This plate carries the controls on the sloping tail of an outdoor robot (IP54, gloved hands, ten a year).

Datum: middle of the slope's lower edge; u right, v up the slope.
- It closes an opening in the body that widens from u = ±164 at v = 36 to ±263 at v = 221. A flat 1 mm gasket lies between.
- M4 threads in the body: (±156, 25), (±148, 232), (±270, 232).
- The roof's lower edge passes at v = 274, and dips to 263 over the middle, between u = ±112 and ±95.
- A camera post, 82 mm thick, stands at (0, 158): M4 screws at u = ±27, an M16 cable gland at (0, 167).

Fit these, placed as you see fit:
- 22 mm thread: four data ports, charge socket, meter (46 x 28), service port; bezels up to 39 mm.
- 16 mm thread: seven switches up to 24 mm square, two blanks.
- 8 mm thread: three lamps.

Nineteen fittings and a camera post share one sloping face, so the layout matters more than strength. The plate is 2 mm aluminium 5052-H32, laser cut with every hole in one pass, its edges broken for the hand, then powder coated.

The seven switches stand in one row at v = 82, 39 mm apart. With 24 mm bezels that leaves 15 mm for a gloved finger. The two blanks continue the row. Ports lie to the left of the camera post; charge socket, meter, service port and lamps lie to the right.

Holes are 0.3 mm over the thread: 22.3, 16.3 and 8.3 mm.

The outline overlaps the opening by 22 mm at top and bottom, which gives the gasket its width. At the top a notch 16 mm deep follows the dip in the roof's edge. Only 6 mm of overlap remains there, with no screw in it, so this is the place to watch in the water test.

Six screws don't press the gasket all round. Along the bottom they stand 312 mm apart: a light 0.01 MPa on the 22 mm strip is 69 N, and bows the plate by 2.5 mm even if its whole height resists, and by 0.5 mm if its ends are clamped too, while the gasket is squeezed by only 0.2 mm. On the gasket alone, the panel misses IP54. So the drawing calls for a 3 mm fillet of neutral silicone all round, from the plate's edge to the body. The 2 mm plate on its 1 mm gasket, not squeezed at all, stands 3 mm high, so the fillet covers the joint even where the plate lifts. It is cut when the panel comes off, and laid anew when the panel goes back.

The model, in CadQuery:

```python
"""Control panel."""

import math
import cadquery as cq

CLEAR = {2.5: 2.9, 3: 3.4, 4: 4.5, 5: 5.5, 6: 6.6, 8: 9}
WAIST_Z = 525
ROOF_Z = 667
NOSE = (183, 644)
TOP = (320, 425)
CAMERA_STEP = (95, 112)
GASKET = dict(thick=4, fitted=2.7)  # sponge rubber under the roof; the panel's own gasket is in PANEL
LIP_Z = ROOF_Z - GASKET["fitted"]
PANEL = dict(low=(166, 14), high=(291, 243), thick=2, rim=22, gasket=1, lift=0.8, screws=[(s * x, y) for s in (-1, 1) for x, y in ((156, 25), (270, 232), (148, 232))])
PANEL_SLOPE = math.degrees(math.atan2(LIP_Z - WAIST_Z, NOSE[1] - TOP[1]))
POD = dict(y=-512, neck=82, d=114, top=655, dome=57, screws=(-27, 27), bore=20, gland=9, room=25)  # the dome camera over the panel
NETWORK_CABLE = 5


def fitting(sold_as, finish, thread, deep, bezel, knob=None, wires=2):
    """A panel part: its thread and depth, then bezel and knob, each (diameter, height) or (width, length, height); a negative height is a recess."""
    return dict(sold_as=sold_as, finish=finish, thread=thread, deep=deep, bezel=bezel, knob=knob, wires=wires)


FITTINGS = {
    "Ethernet port": fitting("RJ45 panel coupler, IP67", "#1c1d20 plastic", 22, 22, (33, 8), (15, 13, -7)),
    "USB port": fitting("USB panel coupler, IP67", "#1c1d20 plastic", 22, 22, (33, 8), (14, 7, -7)),
    "Mode selector": fitting("selector switch 16 mm, square, 24 V 1 A", "#1c1d20 plastic", 16, 24, (24, 24, 7), (5, 18, 9)),
    "Green button": fitting("lit push button 16 mm, square, green, 24 V 1 A", "#2f9c78 plastic", 16, 24, (21, 21, 6), (17, 17, 3), 4),
    "Blue button": fitting("lit reset button 16 mm, square, blue, 24 V 1 A", "#2346b4 plastic", 16, 24, (21, 21, 6), (17, 17, 3), 4),
    "Orange button": fitting("lit push button 16 mm, square, orange, 24 V 1 A", "#e08240 plastic", 16, 24, (21, 21, 6), (17, 17, 3), 4),
    "Key switch": fitting("key switch 16 mm, square, with key, 24 V 1 A", "nickel", 16, 24, (23, 23, 9), (2.5, 20, 24)),
    "Charge socket": fitting("charge socket 58 V 15 A with rubber cap", "#2a2f36 plastic", 22, 26, (39, 9), (33, 3)),
    "Battery meter": fitting("battery meter, 24 V 1 W, serial input, for a round hole", "#2a1416 plastic", 22, 20, (46, 28, 5), (32, 16, -1), 3),
    "Service port": fitting("USB panel coupler with hinged cap and radio dongle", "#1c1d20 plastic", 22, 22, (33, 9), (15, 7, 20)),
    "Pilot lamp": fitting("LED pilot lamp 8 mm, 24 V 0.3 W", "nickel", 8, 18, (10, 3), (6, 5)),
    "Blank plug": fitting("blanking plug for a 16 mm hole", "#3a3f48 plastic", 16, 10, (20, 2), wires=0),
    "Emergency stop button": fitting("emergency stop button for a 22 mm hole, 29 mm head, 2 NC, 24 V 3 A", "#d3222c plastic", 22, 36, (26, 12), (29, 14), 4),
}
PANEL_PARTS = [("Ethernet port", -177, 174), ("Ethernet port", -119, 174), ("USB port", -150, 124), ("USB port", -93, 124),
               *zip(("Mode selector", "Green button", "Blue button", "Orange button", "Green button", "Green button", "Key switch"), range(-157, 80, 39), [82] * 7),
               ("Charge socket", 95, 122), ("Battery meter", 155, 124), ("Service port", 123, 170), *(("Pilot lamp", x, 174) for x in (164, 188, 212)),
               ("Blank plug", 119, 82), ("Blank plug", 158, 82)]


def sin(degrees):
    return math.sin(math.radians(degrees))


def cos(degrees):
    return math.cos(math.radians(degrees))


def mirrored(half):
    """A whole outline from its half at positive u."""
    return [*half, *((-u, v) for u, v in reversed(half))]


def gland_thread(cable):
    return 16 if cable > 4.5 else 12


def panel_outline():
    p = PANEL
    return mirrored([p["low"], p["high"], (CAMERA_STEP[1], p["high"][1]), (CAMERA_STEP[0], p["high"][1] - 16)])


def pod_middle():
    """How far up the panel the camera's axis meets it."""
    return (POD["y"] + NOSE[1] + (PANEL["lift"] + PANEL["thick"]) * sin(PANEL_SLOPE)) / cos(PANEL_SLOPE)


p = PANEL
# Once screwed down, its edge is sealed to the body all round with a 3 mm fillet of neutral silicone: between the screws the gasket alone leaks
panel = (
    cq.Workplane("XY", origin=(0, 0, p["thick"]))
    .polyline(panel_outline())
    .close()
    .extrude(-p["thick"])
    .edges("|Z")
    .edges("<Y or <X or >X")
    .fillet(2)
    .pushPoints(p["screws"])
    .hole(CLEAR[4])
    .pushPoints([(x, pod_middle()) for x in POD["screws"]])
    .hole(CLEAR[4])
    .pushPoints([(0, pod_middle() + POD["gland"])])
    .hole(gland_thread(NETWORK_CABLE) + 0.3)
)
for kind, x, y in PANEL_PARTS:
    panel = panel.pushPoints([(x, y)]).hole(FITTINGS[kind]["thread"] + 0.3)

result = panel
```
